An electrode gripper hangs on a plate in front of a robot's tool flange. This part holds the plate off the flange. Datum: flange face, tool axis.

1. Flange to ISO 9409-1-50-4-M6: rim 63, recess 31.5, four M6 threads on a 50 circle, and a 6 mm pin on that circle standing 6 out.
2. Plate: two 4 mm pins, one round and one diamond, at 13 to either side of the axis, in line with the flange's pin and standing 4 out, and four 5.5 holes on a 24 circle, at 45° to the pins.
3. A sensor plug hangs back 56 from the plate. At least 20 must stay free between it and the flange face.
4. Load: a 3 kg electrode at 2 g, 177 beside the axis, which makes 10.4 N m.
5. The gripper must return to the same place after removal.
6. 300 a year.

Everything here is round about one axis, so the post is turned from 6061-T6 bar, drilled, slotted, tumbled and anodised.

Its length of 82 leaves 26 between plug and flange. The foot is 63 across and 8 thick, with a spigot that reaches 3 into the flange's recess. The spigot centres the post, and a slot over the flange's pin sets its angle. A round 6.1 hole and a spigot of 31.46 would not bring the gripper back to the same place once the post has been off: play of 0.1 at the pin, 25 from the axis, and of 0.04 at the spigot would let the electrode, 177 out, shift by 0.95. So the slot is 6.02 wide and 6.5 long, with its length toward the axis, and the spigot is 31.49 across, both measured after anodising. That leaves 0.2, or 0.35 if the flange's recess is at the top of H7, 31.525.

The stem is 36 across. That is wide enough for the pins at 13 with 3 mm of metal outside them, and narrow enough for M6 heads on the 50 circle, which clear it by 2 and the bevel at its foot by 1. Strength is no issue: 10.4 N m on a modulus of 4,500 mm³ gives 2.3 MPa. A 12 bore runs right through.

At the top, four M5 threads 10 deep hold the plate. The pin holes are 4.3 deep, so the pins do not bottom before the faces meet.

The part in CadQuery (millimetres):

```python
"""Gripper post."""

import cadquery as cq

PITCH = {3: 0.5, 4: 0.7, 5: 0.8, 6: 1, 8: 1.25, 10: 1.5, 12: 1.75, 16: 2}
CLEAR = {3: 3.4, 4: 4.5, 5: 5.5, 6: 6.6, 8: 9, 10: 11, 12: 13.5, 16: 18}
FIT = 0.01  # play of the spigot in the flange's recess, after anodising
LEAD_IN = 0.5
TOOL_D, TOOL_PCD, TOOL_RECESS = 63, 50, 31.5  # ISO 9409-1-50-4-M6
POST_L, POST_D, POST_FLANGE_T, POST_PCD = 82, 36, 8, 24
PIN_SLOT = (6.02, 6.5)  # over the flange's pin: width after anodising, and length toward the axis
HAND_DOWEL = (4, 8)
HAND_DOWEL_ROOM = 4.3
POST_DOWELS = [(-13, 0), (13, 0)]


def spigot(d, root, tip):
    """The corners of a spigot that goes into a seat of diameter d, from its shoulder to its chamfered tip."""
    r = (d - FIT) / 2
    return [(r, root), (r, tip + LEAD_IN), (r - LEAD_IN, tip)]


POST_SECTION = [
    (6, -3),
    *spigot(TOOL_RECESS, 0, -3)[::-1],
    (TOOL_D / 2, 0),
    (TOOL_D / 2, POST_FLANGE_T),
    (POST_D / 2 + 1, POST_FLANGE_T),
    (POST_D / 2, POST_FLANGE_T + 1),
    (POST_D / 2, POST_L),
    (6, POST_L),
]

post = cq.Workplane("XZ").polyline(POST_SECTION).close().revolve(360, (0, 0, 0), (0, 1, 0))

flange = cq.Workplane("XY")
screws = flange.polarArray(TOOL_PCD / 2, 45, 360, 4).circle(CLEAR[6] / 2).extrude(POST_FLANGE_T)
pin_slot = flange.center(TOOL_PCD / 2, 0).slot2D(PIN_SLOT[1], PIN_SLOT[0]).extrude(POST_FLANGE_T)

top = cq.Workplane("XY", origin=(0, 0, POST_L))
tap_places = top.polarArray(POST_PCD / 2, 45, 360, 4)
threads = tap_places.circle(5 / 2).extrude(-10)
# the core hole runs on for three pitches
cores = tap_places.circle((5 - PITCH[5]) / 2).extrude(-10 - 3 * PITCH[5])
dowels = top.pushPoints(POST_DOWELS).circle(HAND_DOWEL[0] / 2).extrude(-HAND_DOWEL_ROOM)

result = post.cut(screws).cut(pin_slot).cut(threads).cut(cores).cut(dowels)
```
